At the end of a slider's carriage, 2.5 mm balls must leave the loaded track and turn back into a 2.8 mm return bore. Across from the carriage's middle and up from the base's underside, the track lies at (19.5, 15.5) and the bore at (14.5, 15.5); the carriage's end face also has an M2 thread at (16, 21) and two 1.6 mm holes, 2 mm deep, at (14.5, 12.4) and (15.5, 24.6). A half-round guide of 1.6 mm radius, 4.4 mm high, forms the inside of the turn at 17 across, and a 0.4 mm retaining wire at 21.05 across, whose ends turn 7 mm inward and hook 1.2 mm into the cap, must be anchored and kept level with the balls. The base's rail face is at 19.9; the balls' track is cut into it as a pointed arch of 1.35 mm radius, out to 20.78, and a groove 1 mm wide runs on to 21.4 and takes the wire. The base's floor is at 10, and a nut flange reaches out to 12. Balls pass at 200 mm/s, in grease; 12,000 a year.

Balls slide and knock here all day, so the cap is acetal, and its curved channel makes it a moulding, parted at the face that meets the carriage. The turn has a 2.5 mm radius and a 2.8 mm bore, which leaves 1.4 mm of wall at the 5.3 mm thick end. Above the turn 3 mm is enough for the screw.

A step where channel and return bore meet would stop the balls. Two 1.5 mm pegs, one below the turn and one above it, place the cap, and the mouth is chamfered 0.2 mm. On the track side a round tongue of 1 mm radius reaches into the base's arch and lifts the balls out.

The wire's hook goes into a 0.6 mm hole in the end face. Two studs 0.5 mm apart straddle its leg, so the wire cannot swing up or down.

The part in build123d (millimetres):

```python
"""Return cap left."""

import math
from build123d import *

AXIS_Z = 25  # height of the slider's ball screw, not of the cap's own screw
CLEAR = {2: 2.2, 2.5: 2.7, 3: 3.4}
BALL_D, SPAN, TRACK_Z = 2.5, 39, 15.5
TURN_R, RETURN_D = 2.5, 2.8
TRACK_Y = SPAN / 2
TURN_Y, RETURN_Y = TRACK_Y - TURN_R, TRACK_Y - 2 * TURN_R
CARRIAGE_Y = 18.8
CARRIAGE_FOOT_Z = 10.8
CARRIAGE_BEVEL = 1.4
CAP_T, CAP_FLANGE_T, CAP_IN_Y, CAP_OUT_Y = 5.3, 3, 12.3, 19.5
CAP_FOOT_Z, CAP_BULGE_Z, CAP_TOP_Z = 11.2, 18.6, 26.6
CAP_SCREW = (16, 21)
CAP_PEGS, CAP_PEG_D, CAP_PEG_L = ((RETURN_Y, 12.4), (15.5, 24.6)), 1.5, 1.5  # one below the turn and one above it
RETURN_MOUTH = 0.2  # chamfer on both sides of the joint between return bore and cap
SCOOP_R, SCOOP_TIP = 1, 2.2
SPOOL_R, SPOOL_H = 1.6, 4.4
WIRE_D = 0.4
HOOK_W = 7
HOOK_L = 1.2
HOOK_HOLE_D = 0.6
WIRE_Y = TRACK_Y + BALL_D / 2 + WIRE_D / 2 + 0.1
STUD_Y, STUD_D, STUD_H, STUD_GAP = 18.4, 1.6, 1.8, WIRE_D + 0.1  # two studs on each cap hold the wire's leg level with the balls
UP = (Align.CENTER, Align.CENTER, Align.MIN)
DOWN = (Align.CENTER, Align.CENTER, Align.MAX)
TO_FRONT, TO_REAR = Rot(0, 90, 0), Rot(0, -90, 0)  # a round piece's z along +x or -x


def tan(degrees):
    return math.tan(math.radians(degrees))


def facing(way, x, spots=((0, AXIS_Z),)):
    """Places on the cross-section at x, with their z pointing to the front (1) or the rear (-1)."""
    return [Pos(x, y, z) * (TO_FRONT if way > 0 else TO_REAR) for y, z in spots]


def bore(places, d, depth):
    with Locations(*places):
        Cylinder(d / 2, depth, align=DOWN, mode=Mode.SUBTRACT)


def lead_in(places, d, width=0.3):
    with Locations(*places):
        Cone(d / 2, d / 2 + width, width, align=DOWN, mode=Mode.SUBTRACT)


def boss(places, d, height, draft, mode=Mode.ADD):
    """A round boss, or a cored hole, that narrows along z."""
    with Locations(*places):
        Cone(d / 2, d / 2 - height * tan(draft), height, align=UP, mode=mode)


bevel = CAP_OUT_Y - CARRIAGE_Y + CARRIAGE_BEVEL - (CAP_FOOT_Z - CARRIAGE_FOOT_Z)
foot = [(CAP_IN_Y, CAP_FOOT_Z), (CAP_OUT_Y - bevel, CAP_FOOT_Z), (CAP_OUT_Y, CAP_FOOT_Z + bevel)]
with BuildPart() as cap:
    for top, thick in ((CAP_TOP_Z, CAP_FLANGE_T), (CAP_BULGE_Z, CAP_T)):
        with BuildSketch(Plane.YZ):
            Polygon(*foot, (CAP_OUT_Y, top), (CAP_IN_Y, top), align=None)
        extrude(amount=thick, taper=1)
    boss(facing(1, SCOOP_TIP, [(TRACK_Y, TRACK_Z)]), 2 * SCOOP_R, CAP_T - SCOOP_TIP, 1)  # lifts the balls out of the base's track
    boss(facing(1, CAP_T, [(STUD_Y, TRACK_Z + s * (STUD_GAP + STUD_D) / 2) for s in (-1, 1)]), STUD_D, STUD_H, 1)
    chamfer(cap.edges().group_by(Axis.X)[-1], 0.3)
    with BuildSketch(Plane.YZ):  # the turn
        with Locations((TURN_Y, TRACK_Z)):
            SlotCenterToCenter(2 * TURN_R, RETURN_D)
            Rectangle(2 * TURN_R + RETURN_D, RETURN_D, align=(Align.MIN, Align.CENTER), mode=Mode.INTERSECT)
    revolve(axis=Axis((0, TURN_Y, 0), (0, 0, 1)), mode=Mode.SUBTRACT)
    with Locations((0, TURN_Y, TRACK_Z)):  # seat of the turn guide
        Cylinder(SPOOL_R + 0.03, SPOOL_H + 0.06, mode=Mode.SUBTRACT)
    with Locations((0, CAP_OUT_Y, TRACK_Z)):  # blunts the mouth
        Box(2 * SCOOP_TIP, 1.2, RETURN_D - 0.4, mode=Mode.SUBTRACT)
    lead_in(facing(-1, 0, [(RETURN_Y, TRACK_Z)]), RETURN_D - 2 * RETURN_MOUTH, 2 * RETURN_MOUTH)
    with Locations(*facing(-1, 0, CAP_PEGS)):
        Cylinder(CAP_PEG_D / 2, CAP_PEG_L, align=UP)
    chamfer(cap.edges().group_by(Axis.X)[0], 0.3)
    bore(facing(1, CAP_FLANGE_T, [CAP_SCREW]), CLEAR[2], CAP_FLANGE_T)
    bore(facing(1, CAP_T, [(WIRE_Y - HOOK_W - (HOOK_HOLE_D - WIRE_D) / 2, TRACK_Z)]), HOOK_HOLE_D, HOOK_L + 0.05)

result = cap.part
```
